A track's drive wheel is made of two halves on one coupling, and yours is the half nearer the robot. Measure z from the joint between the halves, toward the robot.

The coupling's 12 mm shoulder stops you at z 9. From it an 8 mm spigot, 7 mm across its flat, runs right through you. The other half brings three pegs, 2.6 mm thick and 1.8 mm long, on an 11 mm radius, one in line with the flat.

The track's 46 acetal links pass round the wheel, twenty to a turn and about eleven on it at a time. Each has a window, 4 mm across the track and 3.6 mm along it, centred at z 11.3. Seen from the robot, the windows lie 10 degrees anticlockwise from the flat and every 18 degrees on. Their undersides are 24.5 mm from the axis, and a guard closes them at 28.1 mm. Each link also has a guide horn that passes you at z 2.3 to 4.9 and reaches in to 20 mm from the axis. Your teeth must steer drifting links back.

Expect 0.2 N m, 19 N of weight, and dust. Yearly need: 6,000.

The teeth must match the windows of about eleven links at once, so shrinkage matters. ABS shrinks about 0.6% against 2% for acetal, and it is an unlike plastic to the links that rub on it. It is injection moulded.

The teeth are 2.6 mm thick, which leaves 0.7 mm on each side in a 4 mm window. Beyond a 25 mm radius they thin toward 1.2 mm at the tip, so they enter a drifting link and push it back into line. They reach 27.6 mm, 0.5 mm short of the guard. The ring is turned 1 degree from midway between the pins, to follow the windows.

A closed bell about 2 mm thick carries the ring out from the joint, 4 mm clear of the horns, and the shape opens one way for the mould. The 12 mm boss is 9 mm long and seats on the coupling's shoulder. Its flatted bore has 0.1 mm of play, a slight draft and a lead-in. Three 2.7 mm holes take the pegs.

CAD program (build123d, mm):

```python
"""Inner sprocket. z = 0 at the waist, +z toward the chassis."""

import math
from build123d import *

UP = (Align.CENTER, Align.CENTER, Align.MIN)
DOWN = (Align.CENTER, Align.CENTER, Align.MAX)
PITCH = 8.3
TRACK_W = 45
TRACK_X = 66                                  # middle of a track
TRACK_EDGE = TRACK_X + TRACK_W / 2
BARREL_R = 1.7
WINDOW_X = 31.8
WINDOW_Y = 3.7
TEETH = 20
PITCH_R = PITCH / 2 / math.sin(math.pi / TEETH)
CHORD_R = PITCH_R * math.cos(math.pi / TEETH)   # to the middle of a seated link
RING_T = 2.6
INNER_TIP_R, INNER_TIP_ROUND, INNER_FLANK = 27.6, 0.9, 11        # the inner ring's teeth, which pass the windows
TAPER_R, TOOTH_TAPER = 25, 0.7                # the teeth thin a little toward their tips, and steer the links onto the wheel
WAIST_X, WAIST_R = TRACK_X + 2, 14.5          # where the sprocket's halves meet
INNER_RING_Z = WAIST_X - TRACK_EDGE + WINDOW_X + RING_T / 2
SOCKET_PLAY = 0.1
SOCKET_DRAFT = 0.55
BOSS_L = 9
WHEEL_WALL = 2
PEGS = 3
PEG_R = 11
PEG_D = 2.6
PEG_PLAY = 0.1
COUPLING_D = 12
STUB_D = 8
STUB_FLAT = 7


def polar(radius, degrees):
    return radius * math.cos(math.radians(degrees)), radius * math.sin(math.radians(degrees))


def toothed_ring(z, bore_r, root_r, tip_r, tip_round, flank, face_taper, lag=0):
    """A sprocket ring from z up, with straight flanks and round tips; a gap lies on +x, but for the lag in degrees."""
    centre, foot = tip_r - tip_round, root_r - 1
    touch = Vector(centre, 0) + Vector(polar(tip_round, 90 - flank))
    half_foot = touch.Y + (touch.X - foot) * math.tan(math.radians(flank))
    with BuildSketch(mode=Mode.PRIVATE) as tooth:
        with BuildLine():
            ThreePointArc((touch.X, -touch.Y), (tip_r, 0), touch)
            Polyline(touch, (foot, half_foot), (foot, -half_foot), (touch.X, -touch.Y))
        make_face()
    with BuildPart() as ring:
        with BuildSketch(Plane.XY.offset(z)):
            Circle(root_r)
            with PolarLocations(0, TEETH, 180 / TEETH + lag):
                add(tooth.sketch)
        extrude(amount=RING_T)
        with BuildSketch(Plane.XZ), Locations((0, z)):
            Polygon((bore_r, 0), (TAPER_R, 0), (tip_r + 0.1, TOOTH_TAPER), (tip_r + 0.1, RING_T - face_taper), (TAPER_R, RING_T), (bore_r, RING_T), align=None)
        revolve(axis=Axis.Z, mode=Mode.INTERSECT)
    return ring.part


def flatted(diameter, across):
    """A round with one flat, on +x."""
    with BuildSketch() as section:
        Circle(diameter / 2)
        with Locations((across - diameter / 2, 0)):
            Rectangle(diameter, diameter, align=(Align.MIN, Align.CENTER), mode=Mode.SUBTRACT)
    return section.sketch


BELL_R = 22.5
BELL_BACK = [(WAIST_R, 0), (16.5, 5.5), (BELL_R, INNER_RING_Z - RING_T)]
BELL_FRONT = [(WAIST_R - 1.8, WHEEL_WALL), (15.3, 7.3), (BELL_R - 1, INNER_RING_Z - 0.6)]
WINDOW_LAG = math.degrees((PITCH / 2 - WINDOW_Y) / CHORD_R)  # a window lies nearer to its link's tight pin

with BuildPart() as sprocket:
    with BuildSketch(Plane.XZ):
        with BuildLine():
            ThreePointArc(*BELL_BACK)
            ThreePointArc(*BELL_FRONT)
            Polyline(BELL_BACK[2], (BELL_R, INNER_RING_Z), (BELL_R - 1, INNER_RING_Z), BELL_FRONT[2])
            Polyline(BELL_BACK[0], (0, 0), (0, BOSS_L), (COUPLING_D / 2, BOSS_L), (COUPLING_D / 2 + 0.15, WHEEL_WALL), BELL_FRONT[0])
        make_face()
    revolve(axis=Axis.Z)
    add(toothed_ring(INNER_RING_Z - RING_T, BELL_R, CHORD_R - BARREL_R - 0.1, INNER_TIP_R, INNER_TIP_ROUND, INNER_FLANK, TOOTH_TAPER, WINDOW_LAG))
    with PolarLocations(PEG_R, PEGS):
        Cylinder((PEG_D + PEG_PLAY) / 2, WHEEL_WALL, align=UP, mode=Mode.SUBTRACT)
    extrude(flatted(STUB_D + SOCKET_PLAY, STUB_FLAT + SOCKET_PLAY), amount=BOSS_L, taper=-SOCKET_DRAFT, mode=Mode.SUBTRACT)
    with Locations((0, 0, BOSS_L)):  # lead-in
        Cone(STUB_D / 2 - 1.1, STUB_D / 2 + 0.5, 1.6, align=DOWN, mode=Mode.SUBTRACT)

result = sprocket.part
```
